- Job: the piston of a small air damper in a prosthetic knee. It moves at each step, by 31 mm when the knee bends fully.
- Heights: in mm, downward from the cylinder's top face, with the knee straight.
- Cylinder: honed 30 mm bore, hard anodised, 46.3 between its end faces. The piston must not touch it with bare metal.
- Rod: 8 mm, its end at 5.8. An M5 × 10 cap screw from below holds the piston and needs 7.5 of thread in the rod.
- Spring: 17.8 outside and 14.2 inside, coming from below and bearing at 3.8. It pushes with 58 to 115 N and must stay centred.
- Seal: bought double lip, 30 × 22 × 2.8.
- Guide: PTFE band, 27 inside and 4 high.
- Air: up to 12 bar, from below as the knee bends and from above as it straightens.
- Number: 1,000 a year.

With 46.3 mm of cylinder and 31 of stroke, at most 15 mm is left for the piston. It is 13 mm long and still holds seal, band, spring and screw, because they lie round one another.

The spring enters a bore of 18.5 mm, 10.8 deep, which keeps the coils centred, and a 12.4 mm boss stands inside them. The screw's head bears on the boss, with 2.5 mm of metal between it and the rod. From above, the rod sits 4.2 mm deep in an 8.05 mm bore, so the screw is not left to centre it.

The outside is 29.6 mm. The PTFE band runs closer to the cylinder and keeps the metal off. Its groove is near the foot and the seal's near the top. Behind the seal's groove the wall is 1.75 mm. I turn it from 7075-T6, which is light for a part that reverses twice a step.

CAD program (FreeCAD, mm):

```python
"""Piston. z is up from its foot, which lies 14.6 below the cylinder's top face with the knee straight.

ROD_FOOT, PISTON_WEB, PISTON_TOP and the names in _Z are heights in the knee, upward, where that face is at 84.8.
"""

import FreeCAD as App
import Part
from FreeCAD import Vector

LEAD_IN = 0.3  # chamfer at bores and shaft ends
SLIP = 0.05  # play of the rod in its bore, added to the bore
ROD_SIZE = 8
ROD_FOOT = 79
PISTON_D, PISTON_Z, PISTON_TOP = 29.6, 70.2, 83.2
PISTON_SEAL_ID = 22
PISTON_SEAL_Z = 80.2
PISTON_GROOVE = 3
PISTON_HOLE = 5.5
PISTON_BOSS_D = 12.4
PISTON_BOSS_Z = 76.5
PISTON_WEB = 81
SPRING_BORE = 18.5
BAND_ROOT = 27
BAND_Z = 71.4
BAND_H = 4
BAND_GROOVE = 4.15


def round_stock(d, z0, z1):
    return Part.makeCylinder(d / 2, z1 - z0, Vector(0, 0, z0))


def groove(root, z, width):
    z0, z1 = z - width / 2, z + width / 2
    return round_stock(2 * root, z0, z1).cut(round_stock(root, z0, z1))


def rims(part, *spots):
    """The circular edges about z at each (diameter, z)."""
    return [e for e in part.Edges if isinstance(e.Curve, Part.Circle) for d, z in spots if abs(e.Curve.Radius - d / 2) < 1e-4 and (e.Curve.Center - Vector(0, 0, z)).Length < 1e-4]


top, web = PISTON_TOP - PISTON_Z, PISTON_WEB - PISTON_Z
piston = round_stock(PISTON_D, 0, top)
piston = piston.makeChamfer(LEAD_IN, rims(piston, (PISTON_D, 0), (PISTON_D, top)))
piston = piston.cut(groove(PISTON_SEAL_ID, PISTON_SEAL_Z - PISTON_Z, PISTON_GROOVE))
piston = piston.cut(groove(BAND_ROOT, BAND_Z + BAND_H / 2 - PISTON_Z, BAND_GROOVE))
piston = piston.cut(round_stock(SPRING_BORE, 0, web))
piston = piston.fuse(round_stock(PISTON_BOSS_D, PISTON_BOSS_Z - PISTON_Z, web)).removeSplitter()
piston = piston.cut(round_stock(ROD_SIZE + SLIP, ROD_FOOT - PISTON_Z, top))
piston = piston.cut(round_stock(PISTON_HOLE, 0, top)).removeSplitter()
piston = piston.makeChamfer(LEAD_IN, rims(piston, (SPRING_BORE, 0), (ROD_SIZE + SLIP, top)))

result = piston
Part.show(result)
```
